Two toothed belts run along the side of a welding robot's forearm and need a cover, 1,000 a year.

Use the forearm's flat side face as datum, with x = 0 at the wrist axis and z across. The face is 82 mm wide. It starts at x = -250 and ends in a half circle of 41 mm radius round the wrist axis. Seven M3 threads, 7 mm deep, are provided: one at (36,0), the others at x = -225, -135 and -45, z = ±36. A gasket takes up 0.8 mm.

Pulleys and their screws stand up to 19 mm above the face, within 16 mm of the centre line, from x = -181 to 16. The motor plates' eight M4 screws, with heads of 7 mm, stand 3 mm above the face at x = -182, -148, -122 and -88, z = ±26.5. The forearm rolls past the robot's other link, so nothing may stand more than 30 mm above the face. The cover must keep out dust and splashes to IP54 and survive spatter and knocks from students.

Spatter and knocks rule out a thin plastic lid. I choose a gravity die casting in A356 with 3 mm walls and 3 degrees of draft; the volume pays for the die.

The cover follows the outline of the forearm's face, so the gasket is supported all round. It is 22 mm high. With the gasket's 0.8 mm and less the 3 mm wall, the ceiling lies 19.8 mm above the face, which leaves 0.8 mm over the highest screw. The total of 22.8 mm is well inside the 30 allowed.

The outer edge is rounded by 11 mm, so the forearm's corners swing on a smaller radius. Each screw stands in a solid post, with its head in a scallop 5 mm above the joint. M3 × 12 screws then reach 6.2 mm into the forearm. Only the joint face and screw holes are machined, and the cover is painted.

CAD program (FreeCAD, mm):

```python
"""Belt cover. z = 0 is its joint face, 0.8 mm above the forearm's face, and z points away from the forearm; y here is the brief's z."""

import math
import FreeCAD as App
import Part
from FreeCAD import Vector

UP = Vector(0, 0, 1)
CLEAR = {3: 3.4, 4: 4.5, 5: 5.5, 6: 6.6, 8: 9, 10: 11, 12: 13.5}
FORE_R = 41
COVER_BACK = -250
COVER_WALL = 3
COVER_SEAT = 5
BELT_COVER_H = 22

SCREW_LINE = FORE_R - 5
BELT_COVER_SCREWS = [(SCREW_LINE, 0), *((x, s * SCREW_LINE) for x in (-225, -135, -45) for s in (1, -1))]
COVER_EDGE = 11
COVER_THREAD = 3
COVER_DRAFT, COVER_STOCK = 3, 1.5
SLOPE = math.tan(math.radians(COVER_DRAFT))


def line(a, b):
    return Part.LineSegment(a, b).toShape()


def arc(a, b, c):
    return Part.Arc(a, b, c).toShape()


def side_outline(inset, z):
    """The forearm seen from the side, from the back to the round end about the wrist axis."""
    r = FORE_R - inset
    back = COVER_BACK + inset
    corner = 14 - inset
    x, y = back + corner, r - corner
    mid = corner * math.sqrt(0.5)
    return Part.Wire([
        arc(Vector(0, -r, z), Vector(r, 0, z), Vector(0, r, z)),
        line(Vector(0, r, z), Vector(x, r, z)),
        arc(Vector(x, r, z), Vector(x - mid, y + mid, z), Vector(back, y, z)),
        line(Vector(back, y, z), Vector(back, -y, z)),
        arc(Vector(back, -y, z), Vector(x - mid, -y - mid, z), Vector(x, -r, z)),
        line(Vector(x, -r, z), Vector(0, -r, z)),
    ])


def slot_outline(r, z, length=12):
    """A slot along x, from the origin to its other centre."""
    return Part.Wire([
        line(Vector(0, -r, z), Vector(length, -r, z)),
        arc(Vector(length, -r, z), Vector(length + r, 0, z), Vector(length, r, z)),
        line(Vector(length, r, z), Vector(0, r, z)),
        arc(Vector(0, r, z), Vector(-r, 0, z), Vector(0, -r, z)),
    ])


def cover_form(inset):
    """The outside of the cover or the hollow in it, from the stock on its joint face."""
    top = BELT_COVER_H - inset
    draft = (top + COVER_STOCK) * SLOPE
    form = Part.makeLoft([side_outline(inset, -COVER_STOCK), side_outline(inset + draft, top)], True, True)
    rim = [e for e in form.Edges if e.CenterOfMass.z > top - 0.01]
    return form.makeFillet(COVER_EDGE - inset, rim)


def scallop(x, y):
    """A scallop for a screw's head, open towards the nearest side."""
    r = COVER_THREAD + 1
    shape = Part.makeLoft([
        slot_outline(r, COVER_SEAT),
        slot_outline(r + BELT_COVER_H * SLOPE, COVER_SEAT + BELT_COVER_H),
    ], True, True)
    turn = 90 * y / SCREW_LINE
    return shape.transformed(App.Placement(Vector(x, y, 0), App.Rotation(UP, turn)).toMatrix())


outside = cover_form(0).cut([scallop(x, y) for x, y in BELT_COVER_SCREWS])

bosses = [
    Part.makeCone(COVER_THREAD + 3.5, COVER_THREAD + 3.5 + BELT_COVER_H / 16, BELT_COVER_H + 2, Vector(x, y, -COVER_STOCK - 1))
    for x, y in BELT_COVER_SCREWS
]
hollow = cover_form(COVER_WALL).cut(bosses)

lid = outside.cut(hollow)

# the stock below the joint face
stock = Part.makeBox(FORE_R - COVER_BACK + 20, 2 * FORE_R + 20, 10, Vector(COVER_BACK - 10, -FORE_R - 10, -10))
lid = lid.cut(stock)

holes = [
    Part.makeCylinder(CLEAR[COVER_THREAD] / 2, COVER_SEAT + 0.5 + 1, Vector(x, y, -1))
    for x, y in BELT_COVER_SCREWS
]
lid = lid.cut(holes)

result = lid.removeSplitter()
Part.show(result)
```
